One axle drives both rear wheels of a toy robot and runs in two greased plastic bores of 1.6 mm, which lie from 7 to 9.5 mm left and from 7.3 to 9.5 mm right of the robot's middle. A plastic gear is fixed on it between 4.7 and 7.1 mm right and goes on from the right end; the left wheel is fixed between 10.8 and 14.8 mm, the right wheel turns freely short of 14.7 mm, and a ratchet piece 1.1 mm thick is fixed beyond it, all bored to suit the axle. It carries up to 4 mN m, and about 10 N at a tyre's middle, 14.6 mm out, before a hand that presses the robot down has squashed the tyres and set its underside on the floor; 200,000 axles are needed a year.

The three fixed pieces are pressed on knurls, and a bore that passes over someone else's knurl would be scraped wide. The axle therefore steps down from the gear toward both ends: a 1.7 mm gear seat, 1.5 mm journals and 1.2 mm tips. The gear slides over the right tip and journal untouched and stops at a collar 2.4 mm across and 0.5 mm wide. The journals have 0.1 mm of play in their bores.

The steps at 10.8 mm left and 14.7 mm right set how far the wheel and the ratchet piece go on. The weakest section is the left tip at its step: 10 N × 3.8 mm on 0.17 mm³ is 224 MPa, even if the wheel's hub gives no support. Steel bears that.

Cold heading suits the shape. Journals and tips are extruded from 1.7 mm wire and the collar is upset, without chips. Nickel plating keeps it from rusting.

The model, in OpenSCAD:

```openscad
// Axle. z = 0 is the robot's middle, and +z points to its left. It runs greased in the gearbox. The knurls under the gear, the left wheel and the ratchet piece are not drawn.

$fn = 96;

PLAY = 0.1;
AXLE_D = 1.5;
GEAR_X = -4.7;
CHAMBER_X = -7.3;
TYRE_X = 13.7;
AXLE_TIP_D = 1.2;
AXLE_SEAT_D = 1.7;
AXLE_COLLAR_D = 2.4;
AXLE_COLLAR_H = 0.5;
AXLE_STEP_X = 10.8;
AXLE_END_X = 14.8;
GEAR_HUB_X = CHAMBER_X + 2 * PLAY;
CARRIER_Z = 1;
CARRIER_T = 1.1;

// (radius, z): it steps down from the gear's collar to both ends, so that no bore passes over a knurl of its own size.
module axle_profile() {
    r = AXLE_D / 2;
    tip = AXLE_TIP_D / 2;
    seat = AXLE_SEAT_D / 2;
    collar = AXLE_COLLAR_D / 2;
    step = -TYRE_X - CARRIER_Z;

    polygon([
        [0, step - CARRIER_T],
        [tip - 0.2, step - CARRIER_T],
        [tip, step - CARRIER_T + 0.2],
        [tip, step],
        [r, step],
        [r, GEAR_HUB_X],
        [seat, GEAR_HUB_X + 0.2],
        [seat, GEAR_X],
        [collar, GEAR_X],
        [collar, GEAR_X + AXLE_COLLAR_H],
        [r, GEAR_X + AXLE_COLLAR_H],
        [r, AXLE_STEP_X],
        [tip, AXLE_STEP_X],
        [tip, AXLE_END_X - 0.2],
        [tip - 0.2, AXLE_END_X],
        [0, AXLE_END_X]
    ]);
}

module axle() {
    rotate_extrude() axle_profile();
}

axle();
```
